- Passes 50 N m from a gear's output hub to the rim of a disc spring, and is the outer half of a plain bearing for the spring's hub.
- Datum: the face on the hub; depths run away from it.
- Hub: six M5 x 12 screws on 30 mm, first at 50°, enter to depth 4.7; a 3 mm dowel on 58 mm at 320°.
- Spring: face at depth 5.3, rim from 77.5 to 85 mm. Six M3 screws on 77.5 mm, first at 40°, reach up to depth 0.7. Two 5 mm seats, 1.8 deep, lie at 100° and 280°. Inside the rim, arms flex by 6° and must run free.
- Bronze journal: 19.96 mm, greased. Its 22.6 mm collar runs on the datum face and, in a recess of the hub, centres the flange.
- A felt ring rubs the datum face between 80.6 and 84 mm.
- A spacer from 70.1 to 73 mm, 0.04 mm proud of the hub, bears on the datum face: the flange springs by that much, and so clamps the inner ring of the hub's bearing.
- The housing's bore is 86 mm. 20 a year.

Only 5.3 mm separates hub and spring, and both sets of screws must find their thread in it. That decides for steel: 42CrMo4, with face, rim and bore turned in one chucking and the rest milled from the back. It is copper plated, with the bore and the face round it masked out to 23 mm, as the bronze runs well on steel but not on copper.

The disc is 85 mm across and 2.5 mm thick. A 40 mm hub in the middle grows to 5 mm, one diameter of thread for the M5 screws, and stops 0.3 mm short of the spring. Six 7 mm bosses reach the full 5.3 mm, so the spring touches only there and its arms have 2.8 mm of room over the disc.

Spigots of 4.97 mm on two opposite bosses centre the rim. The M3 threads run through the face, but their edges end at 80.5 mm, just inside the felt's track. The 20 mm bore leaves the journal 0.04 mm of play. The dowel hole is 3.1 mm, as it only lines up the threads.

CAD program (CadQuery, mm):

```python
"""Output flange."""

import math
import cadquery as cq

LEAD_IN = 0.3
PAIR_PLAY = 0.03  # of two dowels or spigots that go in at once
OUTPUT_BORE, OUTPUT_PCD, OUTPUT_SCREWS, OUTPUT_ANGLE = 20, 30, 6, 50
HUB_DOWEL_D = 3
HUB_DOWEL_PCD = 58
HUB_DOWEL_ANGLE = 320
HUB_DOWEL_PLAY = 0.1
FLANGE_D, FLANGE_T = 85, 2.5
FLANGE_HUB_D, FLANGE_HUB_T = 40, 5  # one diameter of thread for the six M5
FLANGE_BOSS_D, FLANGE_H = 7, 5.3
RIM_SPIGOTS, RIM_SPIGOT_D, RIM_SPIGOT_L = (100, 280), 5, 1.5  # on the two bosses where the spring's arms end: they centre the rim and take the arms' 900 N
RIM_PCD = 77.5
RIM_SCREWS = 6
RIM_ANGLE = 40


def polar(radius, angle):
    return (radius * math.cos(math.radians(angle)), radius * math.sin(math.radians(angle)))


def spread(count, first=0):
    return tuple(first + k * 360 / count for k in range(count))


def circle_of(pcd, angles):
    return [polar(pcd / 2, angle) for angle in angles]


hub = cq.Workplane("XY").circle(FLANGE_HUB_D / 2).extrude(-FLANGE_HUB_T)
bosses = (
    cq.Workplane("XY")
    .pushPoints(circle_of(RIM_PCD, spread(RIM_SCREWS, RIM_ANGLE)))
    .circle(FLANGE_BOSS_D / 2)
    .extrude(-FLANGE_H)
)
spigots = (
    cq.Workplane("XY", origin=(0, 0, -FLANGE_H))
    .pushPoints(circle_of(RIM_PCD, RIM_SPIGOTS))
    .circle((RIM_SPIGOT_D - PAIR_PLAY) / 2)
    .extrude(-RIM_SPIGOT_L)
)

flange = (
    cq.Workplane("XY")
    .circle(FLANGE_D / 2)
    .extrude(-FLANGE_T)
    .union(hub)
    .pushPoints([(0, 0)])
    .hole(OUTPUT_BORE)
    .faces(">Z")
    .edges()
    .chamfer(LEAD_IN)
    .union(bosses)  # keep the spring's arms off the disc
    .union(spigots)
    .faces("<Z")
    .edges()
    .chamfer(LEAD_IN)
    .pushPoints(circle_of(RIM_PCD, spread(RIM_SCREWS, RIM_ANGLE)))
    .hole(3)  # M3
    .pushPoints([polar(HUB_DOWEL_PCD / 2, HUB_DOWEL_ANGLE)])
    .hole(HUB_DOWEL_D + HUB_DOWEL_PLAY)
    .pushPoints(circle_of(OUTPUT_PCD, spread(OUTPUT_SCREWS, OUTPUT_ANGLE)))
    .hole(5)  # M5
)

result = flange
```
